On the front of a triplex pump's manifold, one part has to hold in three cylinder sleeves and three valve plugs at 200 bar, and also help to tie the manifold to the crankcase. From the middle cylinder's axis, across and up, the 84 mm sleeve heads lie at (0, 0) and (±94, 0) and the 72 mm plugs 93 mm below them, all flush with a face that reaches 160 mm to each side, 60 mm up and 141 mm down. M16 screws go through to the crankcase at (±47, 44), (±141, 44) and (±47, -44), and into the manifold at (±146, -17), (±47, -127) and (±141, -127); a delivering cylinder pushes with 56.5 kN on its sleeve and 81.4 kN on its plug, two deliver at once, and 300 covers are needed a year for outdoor use.

Two delivering cylinders push with 2 x (56.5 + 81.4) = 276 kN, a mean of 23 kN on each of the twelve screws. Between the screws the cover must act as a beam.

It is sand cast in ductile iron, 25 mm thick at the screw seats. Over each cylinder an arch runs from top to bottom, across sleeve and plug alike, and rises to 49.5 mm. This puts the depth where both loads act and keeps the rest light.

The back is milled flat, because sleeves and plugs end flush with the manifold. The plate measures 321 x 202 mm, which matches the manifold's face to within 0.5 mm on every side. Ten screw seats lie so near an edge that a rim of only 1.5 to 3.5 mm would remain, so they are milled open. Nickel plating protects it from water. Two M12 threads at (±146, -69) take jack screws, which press the cover off the manifold's face. The program draws them as plain 12 mm holes; they are drilled 10.2 mm and tapped right through.

CAD program (CadQuery, mm):

```python
"""Inlet cover.

The origin is the middle of its back, 40.5 mm below the middle cylinder's axis; y points down, and z away from the manifold.
"""

import cadquery as cq

SIDES = (-1, 1)
STOCK = 3  # on the machined faces of castings
CLEAR = {6: 6.6, 10: 11, 16: 17.5}
SPOT = {6: 11, 10: 18, 16: 26}
PITCH = 94
CYLINDERS = (-PITCH, 0, PITCH)
TIE_Z = 44
TIES = [(s * x, TIE_Z) for s in SIDES for x in (47, 141)] + [(s * 47, -TIE_Z) for s in SIDES]
HEAD_HALF = 162
HEAD_LOW = -143
HEAD_HIGH = 62
FRONT_SCREWS = [(s * x, z) for s in SIDES for x, z in ((146, -17), (47, -127), (141, -127))]
FRONT_JACKS = [(s * 146, -69) for s in SIDES]
FRONT_COVER_T = 25
FRONT_COVER, RUN_OUT = (2 * HEAD_HALF - 3, HEAD_HIGH - HEAD_LOW - 3, 14), 17  # a screw's seat this near a cover's edge runs out over it


def valve_cover(size, thickness, humps, chord, rise, crest, foot):
    """A cast plate with an arched hump over each valve."""
    r = (chord ** 2 / 4 + rise ** 2) / (2 * rise)
    section = [(-foot / 2, r - rise - 3), (foot / 2, r - rise - 3), (crest / 2, r), (-crest / 2, r)]
    profile = cq.Sketch().polygon(section + section[:1]).vertices(">Y").fillet(6)
    hump = (
        cq.Workplane("XZ")
        .placeSketch(profile)
        .revolve(360, (0, 0, 0), (1, 0, 0))
        .intersect(
            cq.Workplane("XY", origin=(0, 0, r - rise - 1))
            .box(2 * foot, 3 * r, 2 * rise, centered=(True, True, False))
        )
    )

    length, width, corner = size
    plate = cq.Sketch().rect(length, width).vertices().fillet(corner)
    cover = (
        cq.Workplane("XY", origin=(0, 0, -STOCK))
        .placeSketch(plate)
        .extrude(thickness + 1.6 + STOCK, taper=1.5)
        .faces(">Z").edges().fillet(2)
    )
    for x in humps:
        cover = cover.union(hump.translate((x, 0, thickness + rise - r)))
    return cover


FRONT_COVER_Z = (HEAD_HIGH + HEAD_LOW) / 2
INLET_COVER_HOLES, INLET_COVER_JACKS = (
    [(x, FRONT_COVER_Z - z) for x, z in places] for places in (TIES + FRONT_SCREWS, FRONT_JACKS)
)


def bolt_down(cover, places, size, thickness):
    length, width = size[:2]
    below = cq.Workplane("XY", origin=(0, 0, -2 * STOCK)).box(
        2 * length, 2 * width, 2 * STOCK, centered=(True, True, False)
    )
    holes = cq.Workplane("XY").pushPoints(places).circle(CLEAR[16] / 2).extrude(thickness)
    seats = cq.Workplane("XY", origin=(0, 0, thickness))
    spot_faces = seats.pushPoints(places).circle(SPOT[16] / 2).extrude(60)

    # The screw seats beside a cover's edges, each with its way out.
    ends = [(x + s * RUN_OUT / 2, y) for s in SIDES for x, y in places if length / 2 - s * x < RUN_OUT]
    flanks = [(x, y + s * RUN_OUT / 2) for s in SIDES for x, y in places if width / 2 - s * y < RUN_OUT]
    end_slots = seats.pushPoints(ends).rect(RUN_OUT, SPOT[16]).extrude(thickness)
    flank_slots = seats.pushPoints(flanks).rect(SPOT[16], RUN_OUT).extrude(thickness)

    return cover.cut(below).cut(holes).cut(spot_faces).cut(end_slots).cut(flank_slots)


cover = valve_cover(FRONT_COVER, FRONT_COVER_T, CYLINDERS, 190, 24.5, 34, 74)
cover = bolt_down(cover, INLET_COVER_HOLES, FRONT_COVER, FRONT_COVER_T)
cover = cover.cut(cq.Workplane("XY").pushPoints(INLET_COVER_JACKS).circle(12 / 2).extrude(40))

result = cover
```
